Under a kettle's loose lid hangs a ring that locates it in the mouth. Heights are from the seat round the mouth, with the lid closed.

- The mouth is a 128 mm hole in 1.5 mm sheet, its upper edge rounded to 0.5 mm.
- The lid's folded rim grips a flange between radii 69 and 72.3 mm, with its underside 0.8 mm above the seat.
- The lid must lift out straight with ease, drop back in without hunting, and stay on without a hand or catch while the kettle is tipped to pour.
- The lid with all its parts weighs about 0.8 N. Boiling puts 1.8 kW into steam, which may all have to leave here. The lid may rise a few millimetres but must stay in the mouth.
- The ring hangs in steam and splashing water, bare and food-safe.
- 20,000 are needed a year.

Depth keeps the lid on. The ring is 127.4 mm across, 0.6 mm less than the mouth, and 24 mm deep. When it tips it jams across the mouth, at an estimated 5°, while a straight pull frees it. Pouring tests must confirm this.

Steam lifts 0.8 N over the mouth's 12,900 mm² at 62 Pa. The narrow gap round the ring doesn't widen as the lid rises, so four 16 × 3 mm slots sit just under the flange. They clear the mouth's edge between about 2 and 5.5 mm of lift. Their 184 mm² pass about 0.9 g/s at that pressure, or 2.1 kW, and more than 15 mm of straight wall is still in the mouth.

The part is 0.8 mm aluminium 3003, drawn to a flanged cup and restruck to size. Punching out the floor leaves the cup's 3 mm corner as a lead-in, with a 119.8 mm opening. Side punches pierce the slots.

CAD program (CadQuery, mm):

```python
"""Lid skirt."""

import cadquery as cq

MOUTH_R = 64
LID_T = 0.8
SKIRT_PLAY, SKIRT_DEPTH = 0.3, 24
FLANGE_R, FLANGE_BLEND, LEAD_IN = 72.3, 1.6, 3  # its lower edge curves inward
VENT_L, VENT_W, VENT_Z = 16, 3, -4  # four slots under the flange let the steam out when it lifts the lid
SKIRT_R = MOUTH_R - SKIRT_PLAY
SKIRT_BORE = 2 * (SKIRT_R - LEAD_IN - LID_T)

skirt = (
    cq.Workplane("XZ")
    # The skirt's outside, from its lower edge to the rim of its flange.
    .moveTo(SKIRT_BORE / 2, -SKIRT_DEPTH)
    .lineTo(SKIRT_R - LEAD_IN, -SKIRT_DEPTH)
    .tangentArcPoint((SKIRT_R, -SKIRT_DEPTH + LEAD_IN), relative=False)
    .lineTo(SKIRT_R, LID_T - FLANGE_BLEND)
    .tangentArcPoint((SKIRT_R + FLANGE_BLEND, LID_T), relative=False)
    .lineTo(FLANGE_R, LID_T)
    # and back along the inside
    .lineTo(FLANGE_R, 2 * LID_T)
    .lineTo(SKIRT_R + FLANGE_BLEND, 2 * LID_T)
    .tangentArcPoint((SKIRT_R - LID_T, LID_T - FLANGE_BLEND), relative=False)
    .lineTo(SKIRT_R - LID_T, -SKIRT_DEPTH + LEAD_IN)
    .tangentArcPoint((SKIRT_R - LEAD_IN, -SKIRT_DEPTH + LID_T), relative=False)
    .lineTo(SKIRT_BORE / 2, -SKIRT_DEPTH + LID_T)
    .close()
    .revolve(360, (0, 0, 0), (0, 1, 0))
)

for plane in ("XZ", "YZ"):  # steam slots
    skirt = skirt.cut(
        cq.Workplane(plane).center(0, VENT_Z).slot2D(VENT_L, VENT_W).extrude(MOUTH_R, both=True)
    )

result = skirt
```
